Four of these run from front to back in a machine cabinet, two in its lower frame and two in its upper one. One piece should serve all four places.

- Datum: the middle of its length, on its top face; x runs from front to back.
- Its ends meet the front and rear rails, 50 mm square, whose inner faces are 1,448 mm apart.
- Lower pair: a levelling foot with M16 thread comes up at x = ±400, through a nut welded to the underside, and reaches 32 mm above the underside. A shelf lies on top, with holes for M6 at x = -620 and 0.
- Upper pair: an 8 mm plate lies on top, with holes for M6 at x = -620, 0 and 620. The tip of an M8 screw may come through it at x = 704, 6 mm to the right of the centre line as seen from the front.
- Load: 2.8 kN at an end, when the cabinet rocks on two feet.
- 240 a year; painted with the frame.

The lower pair sets the section. With 2.8 kN at the end and the foot 324 mm in, the bending moment is 907 N m. S235 box tube, 50 x 50 x 3 mm, has a section modulus of about 6,100 mm³ where the foot's hole weakens it, which gives 149 MPa against a yield of 235. It is also as high as the rails, so shelf and plate lie flush.

I saw it to 1,448 mm, square, for welding between the rails. Underneath are two 17.5 mm holes for the feet's threads. On top, three 9.1 mm holes take M6 rivet nuts, because a 3 mm wall is too thin for a good thread. An 11 mm hole clears the stray M8 tip.

Every piece gets all the holes, though no place uses them all. That costs a few seconds of drilling and saves a second kind of bearer that could be welded in the wrong place.

The part in CadQuery (millimetres):

```python
"""Bearer. The origin is the middle of the tube, 25 below the datum on its top face."""

import cadquery as cq

CLEAR = {3: 3.4, 4: 4.5, 5: 5.5, 6: 6.6, 8: 9, 10: 11, 12: 13.5, 16: 17.5}
TUBE, TUBE_WALL = 50, 3  # the box tube of all frames
PANEL = 2


def both(size, middle=0):
    return [middle - size, middle + size]


def row(count, pitch, middle=0):
    return [middle + pitch * (k - (count - 1) / 2) for k in range(count)]


def box_tube(length, width=TUBE, height=TUBE, wall=TUBE_WALL):
    """Box tube along X, about the origin."""
    outside = cq.Workplane("XY").box(length, width, height).edges("|X").fillet(wall + 1)
    inside = cq.Workplane("XY").box(length, width - 2 * wall, height - 2 * wall).edges("|X").fillet(1)
    return outside.cut(inside)


RIVET_NUT = {4: (6.1, 10.5, 4), 5: (7.1, 11.5, 4), 6: (9.1, 14, 5), 8: (11.1, 16, 6)}  # flush type: hole, length, plain part

HALF = TUBE / 2
FRAME_Y = 450
STATION_FRONT = -2000
RING_Y = (STATION_FRONT + PANEL + HALF, -FRAME_Y - HALF)
RING_SHORT = RING_Y[1] - RING_Y[0] - TUBE
RING_MIDDLE = sum(RING_Y) / 2
BEARERS, BEARER_FEET, BEARER_SCREWS = both(600), both(400), row(3, 620)

HOOD_X, HOOD_Y, HOOD_POST = (-1680, 710), (-562, 590), 80
HOOD_POST_X = (HOOD_X[0] + PANEL + HOOD_POST / 2, HOOD_X[1] - PANEL - HOOD_POST / 2)
HOOD_POST_Y = (HOOD_Y[0] + PANEL + HOOD_POST / 2, HOOD_Y[1] - PANEL - HOOD_POST / 2)
POST_BOLTS = both(62)

top = cq.Workplane("XY", origin=(0, 0, HALF))
bottom = cq.Workplane("XY", origin=(0, 0, -HALF))

result = (
    box_tube(RING_SHORT)
    .copyWorkplane(bottom)
    .pushPoints([(x, 0) for x in BEARER_FEET])
    .circle(CLEAR[16] / 2)
    .cutBlind(TUBE_WALL)
    .copyWorkplane(top)
    .pushPoints([(x, 0) for x in BEARER_SCREWS])
    .circle(RIVET_NUT[6][0] / 2)
    .cutBlind(-TUBE_WALL)
    # room for the tip of the M8 screw
    .copyWorkplane(top)
    .pushPoints([(HOOD_POST_Y[0] - RING_MIDDLE, BEARERS[1] - HOOD_POST_X[1] - POST_BOLTS[0])])
    .circle(CLEAR[10] / 2)
    .cutBlind(-TUBE_WALL)
)
```
